- Holds the front end of a guide rod. The front chain beam of a timber-joining machine slides on four such rods to suit the wood's width.
- Datum: the flat top of a 75 mm wide steel cross member. The rod's axis lies 30 mm above it, along its middle.
- Rod: 30 mm f7, hard chromed. Its rear end sits in a plain bore and is free endwise.
- Along the rod, a frame rail ends at 0. The beam's slide block must be stopped at 34 mm, the widest setting.
- There the beam passes 40 mm above the rod's axis.
- The part alone carries a 3 mm sheet roof over the rod, 352 mm long and 48 mm wide. Its underside is 25 mm above the axis at the edges and 30 mm at the ridge.
- Load: beam, drive and wood, estimated at 300 kg on four rods, or 740 N each.
- Glue and chips fall here. 160 a year.

One block can be rod seat, end stop and roof bracket. I cut it from 70 x 30 mm bright flat bar in S235, face it to 67 mm and bore it 30 mm. It is blackened.

The 30 mm along the rod fills the room from 4 mm behind the rail to the stopping plane, so the rear face is the stop and needs no extra piece. The load presses the bore with only 740 / (30 x 30) = 0.8 MPa.

Two M8 threads enter from below, 21 mm to either side of the rod, because the beam can stand right over the block. A third M8 thread runs from the top down to the bore. Its set screw holds the rod endwise, which nothing at the other end does.

The top is 37 mm above the axis. That gives the roof's ridge a face to be welded to, and still leaves 3 mm under the beam.

The part in FreeCAD (millimetres):

```python
"""Rod block. z = 0 on the rod's axis, 30 above the cross member; y = 0 in the block's middle, 19 behind the rail's end."""

import FreeCAD as App
import Part
from FreeCAD import Vector

REAR = Vector(0, 1, 0)
UP = Vector(0, 0, 1)
COARSE = {3: 0.5, 4: 0.7, 5: 0.8, 6: 1, 8: 1.25, 10: 1.5, 12: 1.75, 16: 2}  # ISO 261 pitches
BED_TOP = 760
CHANNEL_W, CHANNEL_D, CHANNEL_T = 75, 40, 5
TOP_RAIL_Z = BED_TOP - CHANNEL_W
CROSS_Z = TOP_RAIL_Z + CHANNEL_T + CHANNEL_D  # top of the cross members
PAD_W = 70
PEDESTAL_HOLES = [(-21, 35), (21, -35)]
ROD_D = 30
ROD_Z = 760
ROD_BLOCK_L = 30
ROD_BLOCK_TOP = 37


def drill(points, way, d, depth):
    return [Part.makeCylinder(d / 2, depth, point, way) for point in points]


def blind(points, way, d, depth):
    """Holes that end in the drill's point."""
    tips = [Part.makeCone(d / 2, 0, 0.3 * d, point + way * depth, way) for point in points]
    return drill(points, way, d, depth) + tips


def tapped(points, way, m, depth):
    """Blind threads. The core hole goes three pitches deeper."""
    core = blind(points, way, round(m - COARSE[m] + 0.001, 1), depth + 3 * COARSE[m])
    return drill(points, way, m, depth) + core


low, top = CROSS_Z - ROD_Z, ROD_BLOCK_TOP
part = Part.makeBox(PAD_W, ROD_BLOCK_L, top - low, Vector(-PAD_W / 2, -ROD_BLOCK_L / 2, low))
holes = drill([Vector(0, -ROD_BLOCK_L / 2, 0)], REAR, ROD_D, ROD_BLOCK_L)
holes += tapped([Vector(x, 0, low) for x, _ in PEDESTAL_HOLES], UP, 8, 18)
holes += drill([Vector(0, 0, 0)], UP, 8, top)
for hole in holes:
    part = part.cut(hole)

result = part.removeSplitter()
Part.show(result)
```
